Cables and an air tube pass up through a hollow reducer whose inner shaft spins at 1,800 rpm. They need protection from it. Depths are from the top face of the hub above the reducer.

- Hub: bore Ø27, 41 deep, with two M3 threads in the top face, 36 apart.
- Spinning bore: Ø29, from 43 to 111.5 deep, on the same axis.
- The hub's top face lies at the bottom of a Ø46 hole, 6 deep, under a removable cover.
- The leads are 3, 4 and 4 mm thick. They twist by 73° each way and may rub on whatever guides them.
- Nothing may touch the spinning bore. The part must come out upwards for service.
- Clean room, no grease. 120 a year.

A plain sleeve that hangs from the hub separates the leads from the spinning bore over its whole length. It reaches 114 mm down, 2.5 mm past the end of the rotating parts.

Acetal suits it: the leads slide on it without grease, and it turns well from rod. At this length it is supported by the tailstock and drilled afterwards.

The outside is Ø26.85. It slides into the hub's Ø27 bore, which guides the upper 41 mm, and leaves about 1.1 mm all round inside the spinning Ø29. The bore is Ø23, so the wall stays near 2 mm and the three leads have ample room to twist.

A flange Ø45 and 3 mm thick rests on the hub inside the Ø46 hole. Two M3 screws hold it, with their heads below the hole's rim. Both mouths are chamfered, 1 mm above and 0.8 mm below, so that no edge cuts into a moving lead.

The model, in OpenSCAD:

```openscad
// Shoulder liner.

$fn = 96;

GEAR_25_BORE = 29;
LINER_WALL = 2;
LINER_LIP = 3;
LINER_FLANGE = 9;
SHOULDER_LINER_L = 114;
CLEAR_3 = 3.4;
eps = 0.01;

SHOULDER_LINER_D = GEAR_25_BORE - 2;

function toward(a, b, size) = a + (b - a) / norm(b - a) * size;

// The corners [diameter, z] or [diameter, z, chamfer] of a turned section, as points [radius, z].
function chamfered(profile) =
    let (n = len(profile), corners = [for (c = profile) [c[0] / 2, c[1]]])
    [for (k = [0 : n - 1])
        let (size = len(profile[k]) > 2 ? profile[k][2] : 0)
        each size > 0
            ? [for (i = [k + n - 1, k + 1]) toward(corners[k], corners[i % n], size)]
            : [corners[k]]];

function liner_profile(d, length) =
    let (bore = d - 2 * LINER_WALL, flange = d + 2 * LINER_FLANGE)
    [[bore, -length, 0.8], [d - 0.15, -length, 0.5], [d - 0.15, 0],
     [flange, 0], [flange, LINER_LIP, 0.3], [bore, LINER_LIP, 1]];

module liner_screws(d) {
    for (angle = [0, 180])
        rotate([0, 0, angle])
            translate([(d + LINER_FLANGE) / 2, 0, 0])
                children();
}

module liner(d, length) {
    difference() {
        rotate_extrude()
            polygon(chamfered(liner_profile(d, length)));
        liner_screws(d)
            translate([0, 0, -eps])
                cylinder(d = CLEAR_3, h = LINER_LIP + 2 * eps);
    }
}

liner(SHOULDER_LINER_D, SHOULDER_LINER_L);
```
